Sheets for the rotor core of an eight-pole servo motor, stacked to 76 mm.

1. Shaft: 44.04 mm, pressed in; it takes 80 Nm from the core.
2. Magnets: arcs of 36° and 55 mm inner radius, glued on the outside in three rows of eight. The outer rows are turned by 1.67° each way from the middle one and need something to locate them. Gap field about 0.9 T, 18.5 mm of arc per half magnet.
3. Four M4 rods on radius 48 clamp the stack between end plates.
4. Inertia of the bare core: 70 kg cm² at most.
5. The stator's sheets, 0.5 mm electrical steel, leave a disc of 118 mm that would otherwise be scrap.
6. Quantity: 912,000 a year.

The stator's scrap disc settles material and gauge: M400-50A, 0.5 mm. At 111.2 mm over its lugs the sheet fits inside 118, so it costs no extra strip.

A full disc core would have about 80 kg cm², over the limit. Flux needs only an outer ring, so eight windows between 55 and 92 mm diameter take out the middle and leave about 52. The ring is 9 mm wide and carries 0.9 × 18.5 / 9 = 1.85 T; narrower, it would saturate. Eight spokes, 6 mm wide, join it to the hub ring on the shaft.

The 4.5 mm rod holes sit over the spokes, under the middle of each magnet, where the ring carries least flux. There are eight, so the sheet looks the same at every pole.

Eight lugs, 0.6 high and 5.2 wide, stand between the poles. One outer row of magnets rests against one side of them, the other row against the opposite side, and that sets the step.

The part in CadQuery (millimetres):

```python
"""Rotor lamination."""

from math import lcm, radians, sin
import cadquery as cq

SHEET = 0.5
SLOTS = 36
POLES = 8
MAGNET_ROWS = 3
MAGNET_ARC = 36
STAGGER = 360 / lcm(SLOTS, POLES) / MAGNET_ROWS  # from row to row, so that their cogging cancels
CORE_D = 110
CORE_BORE = 44
CORE_HUB_D, CORE_YOKE_D, SPOKE, LUG = 55, 92, 6, 0.6
ROD_R = 48
CLEAR = {3: 3.4, 4: 4.5, 5: 5.5, 6: 6.6, 8: 9}

lug = CORE_D * sin(radians(180 / POLES - MAGNET_ARC / 2 - STAGGER)) - 0.2
spokes = (
    cq.Workplane("XY")
    .polarArray((CORE_D + CORE_BORE) / 4, 0, 360, POLES)
    .rect((CORE_D - CORE_BORE) / 2, SPOKE)
    .extrude(SHEET)
)
windows = (
    cq.Workplane("XY")
    .circle(CORE_YOKE_D / 2)
    .circle(CORE_HUB_D / 2)
    .extrude(SHEET)
    .cut(spokes)
    .edges("|Z")
    .fillet(4)
)
lugs = (  # the outer rows of magnets lie against opposite sides of these lugs
    cq.Workplane("XY")
    .polarArray(CORE_D / 2, 180 / POLES, 360, POLES)
    .rect(2 * LUG, lug)
    .extrude(SHEET)
)
rods = (
    cq.Workplane("XY")
    .polarArray(ROD_R, 0, 360, POLES)
    .circle(CLEAR[4] / 2)
    .extrude(SHEET)
)
sheet = (
    cq.Workplane("XY")
    .circle(CORE_D / 2)
    .circle(CORE_BORE / 2)
    .extrude(SHEET)
    .union(lugs)
    .cut(windows)
    .cut(rods)
)

result = sheet
```
